- Base plate of an indoor delivery robot; everything bolts to it. 1,500 a year.
- Datum: turning axis; x across, y back. Top face 45 mm above the floor.
- Bears 80 kg plus a 150 N lean.
- From above, into threads: castor bridges, M6 at (±22, ±90) and (±22, ±214); pivot brackets, M6 at (±145, −82) and (±145, −66), with 4 mm dowels at y −96 and −53; battery cradle, M5 at (±79, 6) and (±79, 34).
- From below, through the plate: posts, M8 at (±104, ±64); spring rods, M6 at (±145, 67); on radius 213, M4 at ±16° and ±57° from front and back; on radius 222, 4.2 mm screws at ±11° and ±62°. From below, into a thread: earthing chain, M4 at (52, 92).
- Wheels 170 × 44 mm at x ±190 drop out downwards with their axles, which reach in to x ±128, and the axles' clamps, 48 mm long, at x ±145.
- Castors swivel at (±106, ±163), sweeping 49 mm.
- Bumper wall round it: 234 mm out at mid-side, corners of radius 144 about (±80, ±80).

Nearly everything here is a hole or a cut-out in one plane, so this is a flat steel plate, laser cut, then drilled, tapped and reamed. It is 8 mm thick, which gives the M6 screws from above a full thread without nuts underneath. Dowel holes are reamed to 3.98 mm for a press fit, because the dowels set the line of the wheels.

The outline follows the bumper wall 2 mm inside it. Each wheel notch starts at x 163 and is 174 mm long, leaving 5 mm beside the tyre and 2 mm at each end as it drops out. A narrower notch, 54 mm wide, runs in to x 124 for the axle and its clamp.

The castor wells have a radius of 51 mm and are open to the rim. Closed, they would leave a strip under 6 mm wide at the corner. Powder coat keeps off mop water, with threads and reamed holes masked. The top face is masked too round each M8 hole, 22 mm across, so that the 20 mm post stands on bare steel and not on a rim of coat: the coat insulates, and the earthing chain must reach the frame above through the posts. The 1 mm ring left bare round each post is painted over once its screw is tight.

The model, in build123d:

```python
"""Chassis plate. Its underside is z = 0, which lies 37 above the floor."""

import math
from build123d import *

BUMPER_R = 250
BUMPER_CORNER_R, BUMPER_CORNER_AT = 160, 80  # in plan, the foot is a square with bowed sides and round corners
CARRIER_SCREW_R, CARRIER_SCREW_ANGLES = 222, (-62, -11, 11, 62)  # from the front
SKIRT_POST_R = 213
SKIRT_POST_ANGLES = (-57, -16, 16, 57)
CHASSIS_R, CHASSIS_Z = 232, (37, 45)
AXLE_NOTCH = (124, 54)  # the wheels come out downward
LOWER_POSTS = (104, 64)
TRACK = 380
WHEEL_R = 85
TYRE_W = 44
CLEVIS_SCREWS = (28, 44)
CLEVIS_DOWELS = (14, 57)
DOWEL_TIGHT = 3.98
ARM_X = 145
ARM_TO_AXLE = 110
ARM_TO_SPRING = 177
PIVOT_Y = -ARM_TO_AXLE
SPRING_Y = PIVOT_Y + ARM_TO_SPRING
CASTORS = (106, 163)
CASTOR_D = 63
CASTOR_ROOM = 51
BRIDGE_Y = 152
BRIDGE_FEET = (22, (-BRIDGE_Y - 62, -BRIDGE_Y + 62))
DRAG_CHAIN_AT = (52, 92)
STRAP_Y = 32
STRAP_SCREW_X = 79
BATTERY_Y = 20
CRADLE_SCREW_Y = 14
CLEAR = {3: 3.4, 4: 4.5, 5: 5.5, 6: 6.6, 8: 9}  # clearance holes, ISO 273 medium


def sin(degrees):
    return math.sin(math.radians(degrees))


def cos(degrees):
    return math.cos(math.radians(degrees))


def around(radius, angles):
    """Points on a circle about the turning axis, at angles from the front."""
    return [(radius * sin(a), -radius * cos(a)) for a in angles]


def both_halves(angles):
    return [a + turn for turn in (0, 180) for a in angles]


def corners(x, y):
    return [(i * x, j * y) for j in (-1, 1) for i in (-1, 1)]


SIDE_SPAN = 4 * math.degrees(math.atan2(BUMPER_R - BUMPER_CORNER_R - BUMPER_CORNER_AT, BUMPER_CORNER_AT))
SIDE_R = BUMPER_CORNER_R + BUMPER_CORNER_AT / sin(SIDE_SPAN / 2)
FOOT_ARCS = [(Rot(0, 0, turn) * Pos(*centre), radius - BUMPER_R, span, middle) for turn in (0, 90, 180, 270) for centre, radius, span, middle in
             (((0, SIDE_R - BUMPER_R), SIDE_R, SIDE_SPAN, 0), ((BUMPER_CORNER_AT, -BUMPER_CORNER_AT), BUMPER_CORNER_R, 90 - SIDE_SPAN, 45))]


def foot_plan(r):
    """The foot's outline, drawn in until the middles of its sides lie r from the turning axis."""
    return Face(Wire([centre * Edge.make_three_point_arc(*around(r + more, (middle - span / 2, middle, middle + span / 2))) for centre, more, span, middle in FOOT_ARCS]))


def holes(plane, *sets, deep=10):
    """Cutters for sets of (diameter, spots), so deep to each side of a plane."""
    return [Solid.make_cylinder(d / 2, 2 * deep, Plane(plane.from_local_coords((*spot, -deep)), plane.x_dir, plane.z_dir)) for d, spots in sets for spot in spots]


def rows(pattern, turns=(1,)):
    across, ys = pattern
    return [(s * across, turn * y) for turn in turns for y in ys for s in (-1, 1)]


def grid(pitch, at=(0, 0)):
    return [(at[0] + x, at[1] + y) for x, y in corners(pitch[0] / 2, pitch[1] / 2)]


def pair(x, y=0):
    return [(-x, y), (x, y)]


STRAP_SCREWS, CRADLE_SCREWS = (grid((2 * STRAP_SCREW_X, 2 * y), (0, BATTERY_Y)) for y in (STRAP_Y, CRADLE_SCREW_Y))


def behind_the_pivots(distances):
    return [(side * ARM_X, PIVOT_Y + back) for side in (1, -1) for back in distances]


def castor_seat(x, y):
    """A castor's place, its x pointing away from the turning axis; the well opens that way."""
    return Location((x, y), math.degrees(math.atan2(y, x)))


with BuildPart() as plate:
    with BuildSketch() as blank:
        add(foot_plan(CHASSIS_R))
        for side in (-1, 1):  # notches for the drive wheels
            with Locations((side * (TRACK / 2 - TYRE_W / 2 - 5 + 50), 0)):
                RectangleRounded(100, 2 * WHEEL_R + 4, 10, mode=Mode.SUBTRACT)
        fillet([v for v in blank.vertices() if abs(v.X) > TRACK / 2 and abs(v.Y) < WHEEL_R + 5], 4)
        with Locations(*pair(AXLE_NOTCH[0] + 50)):
            RectangleRounded(100, AXLE_NOTCH[1], 6, mode=Mode.SUBTRACT)
        with Locations(*[castor_seat(*at) for at in corners(*CASTORS)]):  # castor wells, open to the rim
            Circle(CASTOR_ROOM, mode=Mode.SUBTRACT)
            Rectangle(2 * CASTOR_ROOM, CASTOR_D, align=(Align.MIN, Align.CENTER), mode=Mode.SUBTRACT)
    extrude(amount=CHASSIS_Z[1] - CHASSIS_Z[0])
    add(holes(Plane.XY, (CLEAR[8], corners(*LOWER_POSTS)), (CLEAR[6], pair(ARM_X, SPRING_Y)),
              (CLEAR[4], around(SKIRT_POST_R, both_halves(SKIRT_POST_ANGLES)) + around(CARRIER_SCREW_R, both_halves(CARRIER_SCREW_ANGLES))),
              (6, rows(BRIDGE_FEET, (1, -1)) + behind_the_pivots(CLEVIS_SCREWS)), (DOWEL_TIGHT, behind_the_pivots(CLEVIS_DOWELS)),
              (5, CRADLE_SCREWS), (4, [DRAG_CHAIN_AT])), mode=Mode.SUBTRACT)

result = plate.part
```
